- One sheet of the iron core in a servo motor's rotor. The core carries the magnets' flux and passes their torque to the shaft.
- Positions are angles about the shaft's axis, from the middle of one pole.
- Shaft: 44 mm, with a slot 6 mm wide at 90°, whose floor is 19.5 mm from the axis.
- Magnets: eight poles, each 36° wide, glued on with their inner faces at a radius of 38.55. They cover 175 mm of length in seven rings, each turned 1.43° on from the last, so that the middle ring sits true and the end rings lie 4.3° to either side.
- The flux turns with the rotor, so the iron sees it as steady.
- Peak torque for the whole core is 90 Nm, in both directions, at up to 3000 rpm.
- The axis accelerates hard, so low inertia counts.
- The sheets are joined into a pack before they go on the shaft, and nothing may stand out under the magnets.
- About 1,050,000 sheets a year.

A million sheets a year call for a progressive die. Because the flux is steady, eddy currents hardly matter, and I can take 0.5 mm M400-50A instead of a thinner grade.

The sheet is 77 mm across, which leaves 0.05 for glue. Its bore is 43.96, which is 0.04 tight on the shaft. Cold, the whole pack would take over 100 kN to press on, so it is first warmed by 150 °C, which opens the bore by 0.08. A tab 5.96 wide enters the shaft's slot and stops 0.3 short of the floor. Even if the tabs took all 90 Nm, that is 4.3 kN over 175 mm of length, or 4 MPa in shear.

Eight 8 mm holes on a 29.5 radius take about 0.5 kg out of the core. They lie under the middles of the poles, where the flux divides and the iron behind carries least.

Four grooves of 1 mm radius in the rim, between poles, take the weld seams that join the pack, so the beads stay below the magnets' seat. They must, as the magnets of the two end rings reach over the grooves.

CAD program (FreeCAD, mm):

```python
"""Rotor lamination."""

import FreeCAD as App
import Part
from FreeCAD import Vector

SLIP = 0.04  # play of the tab in the shaft's slot, taken off the tab
PRESS = 0.04  # interference of the bore on the shaft, taken off the bore
POLES = 8
CORE_D = 77
CORE_BORE = 44
CORE_SHEET = 0.5
CORE_WELDS = 4
CORE_NOTCH = 1
AIR_HOLE, AIR_HOLE_R = 8, 29.5
KEY_W, KEY_DEPTH = 6, 2.5
TAB_TIP = CORE_BORE / 2 - KEY_DEPTH + 0.3

ORIGIN, Z = Vector(0, 0, 0), Vector(0, 0, 1)

# the cylinders' seams are turned into a weld groove and into the tab, so that no face is split
core = Part.makeCylinder(CORE_D / 2, CORE_SHEET).rotated(ORIGIN, Z, 180 / POLES)
bore = Part.makeCylinder((CORE_BORE - PRESS) / 2, CORE_SHEET).rotated(ORIGIN, Z, 90)

tab = Part.makeBox(KEY_W - SLIP, KEY_DEPTH + 2, CORE_SHEET, Vector(-(KEY_W - SLIP) / 2, TAB_TIP, 0))
upright = [e for e in tab.Edges if abs(e.CenterOfMass.z - CORE_SHEET / 2) < 1e-6]
tab = tab.makeFillet(0.5, upright)

cuts = [bore.cut(tab)]
air_hole = Part.makeCylinder(AIR_HOLE / 2, CORE_SHEET, Vector(AIR_HOLE_R, 0, 0))
for i in range(POLES):
    cuts.append(air_hole.rotated(ORIGIN, Z, i * 360 / POLES))
notch = Part.makeCylinder(CORE_NOTCH, CORE_SHEET, Vector(CORE_D / 2, 0, 0))
for i in range(CORE_WELDS):  # grooves for the pack's weld seams, between the poles
    cuts.append(notch.rotated(ORIGIN, Z, 180 / POLES + i * 360 / CORE_WELDS))

lamination = core.cut(cuts).removeSplitter()

result = lamination
Part.show(result)
```
